- Supports the upper run of a rubber track; a pair on each side of a mower, 600 a year.
- Datum: the roller's axis and the middle of the track. The discs of a pair are centred 51 mm either side of that middle.
- The track's inner face should run 64.5 mm above the axis. Rubber gives about 0.5 mm under the roller.
- Guide horns on the track reach out to 38 mm from its middle. They run between the discs and push them outward.
- The bearing comes in a knurled steel hub 22 mm long and 52 mm across, with a flange 55 mm across and 6 mm thick at one end.
- Load about 135 N each, 122 rpm, in mud, sand and water.

With so small a load, the material is chosen for wear and for running wet against rubber. Cast PA6 does both and cannot rust. It is turned all over.

The track height and the sink in the rubber fix the diameter at 130 mm. The width is 22 mm, like the hub, which puts the inner face 40 mm from the track's middle and 2 mm from the horns. The disc stays solid: spokes or ribs would hold mud, and 135 N does not call for them. The rim edges have a 2 mm radius where the rubber bends over them.

The bore is 51.4 mm, a press fit of 0.6 mm on the knurl. On the outer side a recess 55.1 mm wide and 6 mm deep takes the hub's flange. The horns push the disc outward, so they push it against that flange, not off the hub.

The fit is this tight because the nylon swells. Outdoors PA6 takes up about 3% of water and grows by some 0.7%, which opens the bore by about 0.36 mm. A fit of 0.08 mm would turn into 0.28 mm of play, and the disc would creep round the knurl and wear; 0.6 mm leaves 0.24 mm of grip. The disc is warmed to about 80 °C for pressing, which opens the bore by some 0.25 mm, and the press does the rest.

While the disc is dry, it presses on the hub with up to about 20 MPa. That draws the bearing's outer ring in by about 0.02 mm, as much as all the play of a normal bearing (0.005 to 0.020 mm). C3 play begins at 0.013 mm, so such a bearing could still bind. The hub's designer is asked for one with C4 play, 0.020 to 0.036 mm, of which up to 0.016 mm is left. A freshly pressed disc must turn freely, and a soaked disc must still grip its hub, before the batch is turned.

CAD program (CadQuery, mm):

```python
"""Carrier roller. The origin is the disc's own middle, 51 mm from the track's; z is the roller's axis and points outward, away from the track's middle."""

import cadquery as cq

CARRIER_D = 130
WHEEL_W = 22
WHEEL_EDGE = 2
WHEEL_HUB_D, WHEEL_HUB_FLANGE_D, WHEEL_HUB_FLANGE_H, WHEEL_HUB_GRIP = 52, 55, 6, 0.6  # the bearing sits in a knurled steel hub; the nylon swells and takes 0.36 of the grip
LEAD_IN = 0.5


def turned(*outline):
    """Half the section of a round piece about z, from points (diameter, z)."""
    return cq.Workplane("XZ").polyline([(d / 2, z) for d, z in outline]).close()


DISC_BORE = [(WHEEL_HUB_FLANGE_D + 0.1, WHEEL_W / 2), (WHEEL_HUB_FLANGE_D + 0.1, WHEEL_W / 2 - WHEEL_HUB_FLANGE_H), (WHEEL_HUB_D - WHEEL_HUB_GRIP + 2 * LEAD_IN, WHEEL_W / 2 - WHEEL_HUB_FLANGE_H),
             (WHEEL_HUB_D - WHEEL_HUB_GRIP, WHEEL_W / 2 - WHEEL_HUB_FLANGE_H - LEAD_IN), (WHEEL_HUB_D - WHEEL_HUB_GRIP, -WHEEL_W / 2)]
diameter = CARRIER_D

bore = turned((0, WHEEL_W / 2), *DISC_BORE, (0, -WHEEL_W / 2)).revolve(360, (0, 0, 0), (0, 1, 0))

wheel = (
    cq.Workplane("XY")
    .cylinder(WHEEL_W, diameter / 2)
    .edges("%CIRCLE")
    .fillet(WHEEL_EDGE)
    .cut(bore)
)

result = wheel
```
